Two 688 ball bearings (8 × 16 × 5 mm) carry an encoder's spindle and stand 4 mm apart, face to face. A wave spring between their outer rings pushes them apart while their adhesive cures. It gives 50 N/mm, is 1.4 mm high when free, and its strip covers 13.4 to 15.8 mm in diameter. We want about 20 N from it.

This part fills the rest of the gap between spring and bearing. The housing bore is 16.02 mm. The bearing's outer ring offers a flat from 14 mm diameter outward, with its seal sunk 0.3 mm inside that. A 10.4 mm sleeve turns with the spindle in the middle. The part must slide in freely and stay square. 5,000 a year.

20 N at 50 N/mm is 0.4 mm of squeeze, so the spring sits at 1 mm and this ring is 3 mm long. Its length sets the preload: an error of 0.02 mm changes it by 1 N, so both faces are turned square and held to that.

The outside is 15.96 mm, which leaves 0.06 mm in the housing. It slides in by hand but cannot tip far. The bore is 13 mm. That puts metal under most of the width of the spring's strip, and leaves 1.3 mm to the turning sleeve. The bearing's seal is sunk, so the ring touches only the outer ring's flat.

All edges have 0.3 mm chamfers to start it in the bore. Stainless 303 turns cleanly and will not rust next to the optics. It is turned, reamed and parted from bar.

The model, in FreeCAD:

```python
"""Outer spacer."""

import FreeCAD as App
import Part
from FreeCAD import Vector

SMALL_EDGE = 0.3
SMALL_BEARING = (8, 16, 5, 10.6, 14)  # 688
SPACER_L, SPACER_PLAY, OUTER_SPACER_BORE = 4, 0.04, 13  # between the two bearings
WASHER_GAP = 1


def ring(bore, outside, height):
    return Part.makeCylinder(outside / 2, height).cut(Part.makeCylinder(bore / 2, height))


OUTER_SPACER = (OUTER_SPACER_BORE, SMALL_BEARING[1] - SPACER_PLAY, SPACER_L - WASHER_GAP)


def spacer(bore, outside, length):
    part = ring(bore, outside, length)
    circles = [e for e in part.Edges if isinstance(e.Curve, Part.Circle)]
    return part.makeChamfer(SMALL_EDGE, circles)


result = spacer(*OUTER_SPACER)
Part.show(result)
```
